This part closes the underside of a rover's nose against stones and spray. Datum: front face of the nose, mid-plane, street; x rearward, z up.

- The side walls' lower edges run level at z = 154 to x = 22, fall to z = 97 at x = 156, then run level to x = 191, where the wheel opening starts. The floor must follow them, as they set the approach angle.
- Side walls: inner faces at y = ±178.5, each with an M5 screw from outside at x = 175, z = 118.
- Two rails above: undersides at z = 156, M4 slot nuts at x = 10, y = ±91.
- A 4 mm purge hose leaves downwards at x = 175, y = 140, in a grommet for a 6 mm hole.
- It carries no weight, but may scrape a kerb.
- It comes off from below.
- One a year.

The outline to follow is three straight runs, so the floor is one sheet with two cross folds: a short lip under the rails, the slope, and a level rear strip. I use aluminium 5052-H32, 1.9 mm thick, which folds without cracking and resists spray; it is laser-cut and bent.

The lip's top face meets the rails at z = 156 and takes two M4 screws through 4.5 mm holes. At the rear, ears fold up to z = 128 against the side walls, with 6.4 mm holes for M5 clinch nuts, because the screws come from outside and nobody can hold a nut within. The ears stand only on the level strip, 25 mm long, so each is one straight fold that doesn't meet the cross folds.

Along the slope the sheet stops 4.4 mm short of each side wall. That gap lets water out, but fine spray can also get in. The rear edge ends at x = 190, 1 mm before the wheel opening.

CAD program (build123d, mm):

```python
"""Nose floor."""

from functools import cache
from build123d import *

SKIN = 1.52
TRAY = 1.9
BEND_R = 2
BAR = 20  # slotted aluminium profile 20 x 20, slot 5
CLEAR = {2.2: 2.6, 2.5: 2.9, 4: 4.5, 5: 5.5, 6: 6.6}
CLINCH_HOLE = {4: 5.4, 5: 6.4}
NOSE_X = -627
SIDE_Y = 180
SKIRT_Z = 97
INNER_Y = SIDE_Y - SKIN
CHIN_X = -605
CHIN_END = -471
FRONT_WINDOW = (-436, -266, 198)
CHIN_SCREW = (-452, 118)
RAIL_Y = 91
STACK_RAIL_Z = 166
CHIN_RAIL_SCREW = -617
PURGE_END = (-452, 140, 84)
EYELET_HOLE = 6
X, Y, Z = Vector(1, 0, 0), Vector(0, 1, 0), Vector(0, 0, 1)
BOTH = (-1, 1)
ON = (Align.CENTER, Align.CENTER, Align.MIN)
CUT = Mode.SUBTRACT


def facing(point, way, across=None):
    """The place at a point whose z axis looks along way."""
    return Plane(origin=point, x_dir=across, z_dir=way).location


def boss(d, length, way, *points, mode=Mode.ADD):
    with Locations(*[facing(p, way) for p in points]):
        Cylinder(d / 2, length, align=ON, mode=mode)


def drill(d, depth, way, *points):
    boss(d, depth, way, *points, mode=CUT)


def outline(*corners):
    """A closed sketch through (x, y) or (x, y, corner radius)."""
    area = sum(a[0] * b[1] - a[1] * b[0] for a, b in zip(corners, corners[1:] + corners[:1]))
    with BuildSketch() as shape:
        Polygon(*[c[:2] for c in corners[::1 if area > 0 else -1]], align=None)
        for c in corners:
            if len(c) > 2 and c[2]:
                fillet(shape.vertices().sort_by_distance((c[0], c[1], 0))[0], c[2])
    return shape.sketch


def folded(path, t, radius=BEND_R):
    """The section of a bent strip that lies t thick to the left of path. A third number at a corner is its own inner radius."""
    ways = [(Vector(b[:2]) - Vector(a[:2])).normalized() for a, b in zip(path, path[1:])]
    near, far = [], []
    for corner, a, b in zip(path, ways[:1] + ways, ways + ways[-1:]):
        across = Vector(corner[:2]) + Z.cross(a + b) * t / (1 + a.dot(b))
        inner, turn = corner[2] if len(corner) > 2 else radius, a.cross(b).Z
        radii = (0, 0) if abs(turn) < 1e-6 else (inner + t, inner) if turn > 0 else (inner, inner + t)
        near.append((*corner[:2], radii[0]))
        far.append((across.X, across.Y, radii[1]))
    return outline(*near, *far[::-1])


def along_x(section, x0, x1, mode=Mode.ADD):
    """Extrudes a section drawn in (y, z)."""
    extrude(Plane.YZ.offset(x0) * section, x1 - x0, dir=X, mode=mode)


def along_y(section, y0, y1, mode=Mode.ADD):
    """Extrudes a section drawn in (x, z)."""
    extrude(Plane.XZ.offset(-y0) * section, y1 - y0, dir=Y, mode=mode)


@cache
def make_nose_floor():
    """Closes the undercut nose, whose front face stands at x = -627 here; y and z are the brief's"""
    half, top, back = INNER_Y - TRAY - BEND_R - 0.5, STACK_RAIL_Z - BAR / 2 - TRAY, FRONT_WINDOW[0] - 1
    with BuildPart() as floor:
        along_y(folded([(NOSE_X + 2, top), (CHIN_X, top), (CHIN_END, SKIRT_Z), (back, SKIRT_Z)], TRAY), -half, half)
        ear = CHIN_SCREW[1] + 10
        along_x(folded([(-INNER_Y, ear), (-INNER_Y, SKIRT_Z), (INNER_Y, SKIRT_Z), (INNER_Y, ear)], TRAY), CHIN_END + 9, back)
        drill(CLINCH_HOLE[5], 2 * INNER_Y, Y, (CHIN_SCREW[0], -INNER_Y, CHIN_SCREW[1]))
        drill(CLEAR[4], TRAY, Z, *[(CHIN_RAIL_SCREW, s * RAIL_Y, top) for s in BOTH])
        drill(EYELET_HOLE, TRAY, Z, (*PURGE_END[:2], SKIRT_Z))
    return floor.part


result = make_nose_floor()
```
